A brass shoe grips a column to lock a sliding arm, and it needs a pivot fixed to the arm.

The arm offers a lug 22 mm thick with a 10.2 mm hole through it, open at the back. The shoe is 16 mm thick and lies in front of the lug, with its middle 11 mm from the lug's face. It has a 6.5 mm slot, open front and back, crossed by a 5 mm pin pressed into the shoe. The slot is open at the shoe's outer end too, but toward the column it ends 8 mm from the pin's axis. The pin is square to the lug's hole and meets its axis.

With the lock tight, the shoe pushes the pivot sideways, away from the column, with 1.2 kN, and toward the lug with 1.1 kN. The shoe must swing a degree or so, and come off for repair. 200 a year.

The load toward the lug wants a shoulder, and the sideways load a stout stem. So this is a turned stud: a 10 mm stem through the lug, and a 15 mm head seated on its face. The stem is 35 mm long, with the last 15 threaded M10 for a lock nut behind the lug.

The sideways 1.2 kN acts 11 mm from the shoulder. That bends the stem with 13.2 N m over 98 mm³, or 134 MPa, which free-cutting steel bar stands.

Above a 2.5 mm collar the head is milled to a tongue 6.2 mm thick, 0.15 clear each side in the shoe's slot. The collar stays under the 3 mm gap between lug and shoe. The pin's hole, 11 mm up, is 5.1, so the shoe swings on the tongue while the pin stays fast in the shoe. The tongue ends at 18 mm, within the shoe's outer face at 19. Nickel plating matches the metal round it.

CAD program (CadQuery, mm):

```python
"""Shoe post. Bolted through the arm's lug; the shoe turns on its tongue."""

import cadquery as cq

PITCH = {10: 1.5}

CLAMP_LUG = 11
SHOE_Y = -22
POST_L = 35
POST_HEAD = 18
POST_TONGUE = 6.2

# Threaded stem, chamfered at its tip
stem = (
    cq.Workplane("XY")
    .circle(10 / 2)
    .extrude(-POST_L)
    .faces("<Z")
    .edges()
    .chamfer(0.75 * PITCH[10])
)

# Head, cut away on both sides to leave the tongue
head = (
    cq.Workplane("XY")
    .circle(7.5)
    .extrude(POST_HEAD)
)
cheek = 8 - POST_TONGUE / 2
cheek_y = (8 + POST_TONGUE / 2) / 2
cheeks = (
    cq.Workplane("XY", origin=(0, 0, 2.5))
    .pushPoints([(0, -cheek_y), (0, cheek_y)])
    .rect(16, cheek)
    .extrude(POST_HEAD - 2.5)
)

# Cross hole through the tongue
pivot = (
    cq.Workplane("XZ", origin=(0, 0, -SHOE_Y - CLAMP_LUG))
    .circle(5.1 / 2)
    .extrude(POST_TONGUE, both=True)
)

result = stem.union(head).cut(cheeks).cut(pivot)
```
